We need the middle section of a servo housing, 50,000 a year. It joins two covers of 40.4 × 20 mm, corners R1, whose joint faces are 24.9 mm apart, and takes 3 W of lasting heat from the motor at up to 60 °C outside.

Datum: lower joint face, x from mid-length. The motor, Ø17, stands at x = −8.55 from z = 0.4 to 20.4. A gear deck, oval with R8.67 about x = ±10.5, sits at z = 20.4 and is held by two M1.6 screws at (0.3, ±6). Under it at x = 10.5 hangs a potentiometer 11 mm square, with ribs out to y = ±6.9. Between motor and potentiometer a pad 6 mm wide and 1 mm deep and, at x = 3.3, a screw boss with a Ø5.2 screw flange also hang from the deck. A board with a round end of R8.35 about x = 10.5 lies at z = 7 to 8. The lower cover's lip, oval R8.64, rises 0.7. Four M2 screws pass at (±17.9, ±7.8). Each joint takes a 0.6 mm seal cord, and a rubber grommet with a neck about 6 × 3.5 leaves at the +x end.

Three watts and a motor that fills most of the width ask for metal. I use 6063, extruded hollow, sawn, milled from both ends and anodised, so little metal is cut away.

The motor bore has R8.6, which leaves 0.1 mm round the can for a heat-carrying filler. An extrusion holds such a bore only to about ±0.2 mm, so it is extruded 0.3 mm tighter all round and milled to size over its whole height. Between it and the potentiometer's bay the hollow narrows to an 8 mm throat. The two lobes beside the throat carry the deck and its M1.6 threads.

From above I mill the deck's oval rebate to R8.7, 4.5 mm deep. From below, an R8.6 pocket 13 mm deep lets the board in, and a 1 mm step takes the cover's lip. The seal glands are 0.43 mm deep, so the cord is squeezed by 0.17 mm. They run out to R9.45, inside the screw holes, and leave only 0.25 mm of wall at the ends and 0.2 mm beside the screw holes. A notch 5.8 × 3.2 mm grips the grommet's neck.

CAD program (CadQuery, mm):

```python
"""Middle case."""

import cadquery as cq

LENGTH = 40.4
WIDTH = 20
CORNER_R = 1
BOTTOM_H, MIDDLE_H = 2.4, 24.9
OUTPUT_X = 10.5
SCREW_X, SCREW_Y, SCREW_HOLE = 17.9, 7.8, 2.2
OVAL_R = 8.7
GLAND_R = 9.45
GLAND_DEPTH = 0.43
# (module, teeth); the gears serve here only to place the motor
MOTOR_PINION, FIRST_WHEEL = (0.3, 9), (0.3, 48)
THIRD_PINION, OUTPUT_WHEEL = (0.5, 9), (0.5, 33)


def centres(pinion, wheel):
    module, teeth = pinion
    return module * (teeth + wheel[1]) / 2


CENTRE_X = OUTPUT_X - centres(THIRD_PINION, OUTPUT_WHEEL)
MOTOR_X = CENTRE_X - centres(MOTOR_PINION, FIRST_WHEEL)
DECK_Z = 22.8
DECK_SCREW_X = 0.3
DECK_SCREW_Y = 6
SMALL_SCREW = 1.6
SMALL_PITCH = 0.35
BORE_R, BAY_R, BAY_X, BAY_CORNER, THROAT_W = 8.6, 8.2, 2.4, 1.5, 8
BOARD_ROOM_H, LIP_ROOM_H, TAP_DEPTH, TAP_DRILL_DEPTH = 13, 1, 3.5, 5
NOTCH_W = 5.8
NOTCH_H = 3.2
CATCH_L = 2.8
CORNERS = [(sx * SCREW_X, sy * SCREW_Y) for sx in (1, -1) for sy in (-1, 1)]
DECK_SCREWS = [(DECK_SCREW_X, side * DECK_SCREW_Y) for side in (-1, 1)]


def oval(r, height, z=0, left=-OUTPUT_X):
    """A slot from `left` to the output axis."""
    return (
        cq.Workplane("XY", origin=(0, 0, z))
        .center((left + OUTPUT_X) / 2, 0)
        .slot2D(OUTPUT_X - left + 2 * r, 2 * r)
        .extrude(height)
    )


def middle_void():
    """The hollow of the extrusion: motor bore, throat between the two screw lobes, potentiometer bay."""
    bay = (
        cq.Workplane("XY")
        .moveTo(BAY_X, -BAY_R)
        .lineTo(OUTPUT_X, -BAY_R)
        .threePointArc((OUTPUT_X + BAY_R, 0), (OUTPUT_X, BAY_R))
        .lineTo(BAY_X, BAY_R)
        .close()
        .extrude(MIDDLE_H)
    )
    throat = cq.Workplane("XY").rect(2 * BAY_X + 4, THROAT_W).extrude(MIDDLE_H)
    bore = cq.Workplane("XY").center(MOTOR_X, 0).circle(BORE_R).extrude(MIDDLE_H)
    return (
        bay.union(throat)
        .union(bore)
        .edges("|Z")
        .filter(lambda e: abs(e.Center().x - BAY_X) < 0.01)
        .fillet(BAY_CORNER)
        .edges("|Z")
        .filter(lambda e: e.Center().x < 0 and abs(abs(e.Center().y) - THROAT_W / 2) < 0.01)
        .fillet(1)
    )


seat = DECK_Z - BOTTOM_H
case = (
    cq.Workplane("XY")
    .rect(LENGTH, WIDTH)
    .extrude(MIDDLE_H)
    .edges("|Z")
    .fillet(CORNER_R)
    .cut(middle_void())
    .cut(cq.Workplane("XY").pushPoints(CORNERS).circle(SCREW_HOLE / 2).extrude(MIDDLE_H))
)

# From above: the deck's rebate, its two tapped holes and the seal's gland
deck_screws = cq.Workplane("XY", origin=(0, 0, seat)).pushPoints(DECK_SCREWS)
case = (
    case.cut(oval(OVAL_R, MIDDLE_H - seat, z=seat))
    .cut(oval(GLAND_R, GLAND_DEPTH, z=MIDDLE_H - GLAND_DEPTH))
    .cut(deck_screws.circle(SMALL_SCREW / 2).extrude(-TAP_DEPTH))
    .cut(
        cq.Workplane("XY", origin=(0, 0, seat))
        .pushPoints(DECK_SCREWS)
        .circle((SMALL_SCREW - SMALL_PITCH) / 2)
        .extrude(-TAP_DRILL_DEPTH)
    )
)

# From below: room for the board, the cover's lip, the seal and the grommet
case = (
    case.cut(oval(BORE_R, BOARD_ROOM_H, left=MOTOR_X))
    .cut(oval(OVAL_R, LIP_ROOM_H))
    .cut(oval(GLAND_R, GLAND_DEPTH))
    .cut(cq.Workplane("XY").center(LENGTH / 2, 0).rect(2 * CATCH_L, NOTCH_W).extrude(NOTCH_H))
)

result = case
```
